A knob on our windscreen gripper turns a cross shaft and lifts a pawl that locks the frame level. You design the bush that guides the shaft on each side and keeps the pawl central.

From the centre plane: the pawl is 7.9 mm thick and should have 0.4 mm free on each side. Two steel cheeks stand outside it, inner faces 45 mm and outer faces 60 mm out, with 18 mm bores. Each has three M4 threads on a 28 mm circle, and its edge is a 20 mm radius about the shaft. The shaft is 13.94 mm across. Its head and the knob run 64.4 mm out.

The pawl goes in first, from the front, so the bushes must enter from outside and come out again. Loads are light: a small spring and a hand. A slot elsewhere backs the pawl's nose. Eighty a year, no regular oiling.

The pawl is loose on its shaft, and 41 mm of empty space separates it from each cheek. Rather than add spacers, the bush itself reaches in: it is 55.65 mm long under its flange and ends 0.4 mm from the pawl.

The seat is 17.97 mm, a slip fit in the 18 mm bore, so it pushes in by hand after the pawl and draws out for service. A 38 × 4 mm flange with three 4.5 mm holes takes the M4 screws. It stays inside the cheek's 20 mm edge and leaves 0.4 mm to the knob or the shaft's head.

The 14 mm bore guides the shaft along its whole length. Phosphor bronze runs well enough with little oil at these loads.

Turning it from bar wastes metal round the long barrel. For eighty a year that costs less than making and joining two pieces.

The model, in CadQuery:

```python
"""Latch bush. It reaches in to the pawl, and so locates it.
z = 0 is the cheek's outer face, 60 mm from the centre plane; the pawl lies toward -z."""

import cadquery as cq

CLEAR = {4: 4.5, 5: 5.5, 6: 6.6, 8: 9, 10: 11, 12: 13.5, 16: 17.5, 20: 22}
LEAD_IN = 0.5  # chamfer on bores and shaft ends
SLIP = 0.03
FORK_PLAY = 0.4
BACK_W = 90
CHEEK_T = 15
LATCH_D, LATCH_BUSH, LATCH_CAP = 14, 18, 38
LATCH_PCD, CAP_T = 28, 4
PAWL_T = 7.9

YOKE_X = BACK_W / 2 + CHEEK_T

seat, length = LATCH_BUSH - SLIP, YOKE_X - PAWL_T / 2 - FORK_PLAY

result = (
    cq.Workplane("XY")
    .circle(LATCH_CAP / 2)
    .extrude(CAP_T)
    .faces("<Z")
    .workplane()
    .circle(seat / 2)
    .extrude(length)
    .faces(">Z")
    .workplane()
    .hole(LATCH_D)
    .faces("<Z or >Z")
    .edges()
    .chamfer(LEAD_IN)
    .faces(">Z")
    .workplane()
    .polarArray(LATCH_PCD / 2, 90, 360, 3)
    .hole(CLEAR[4])
)
```
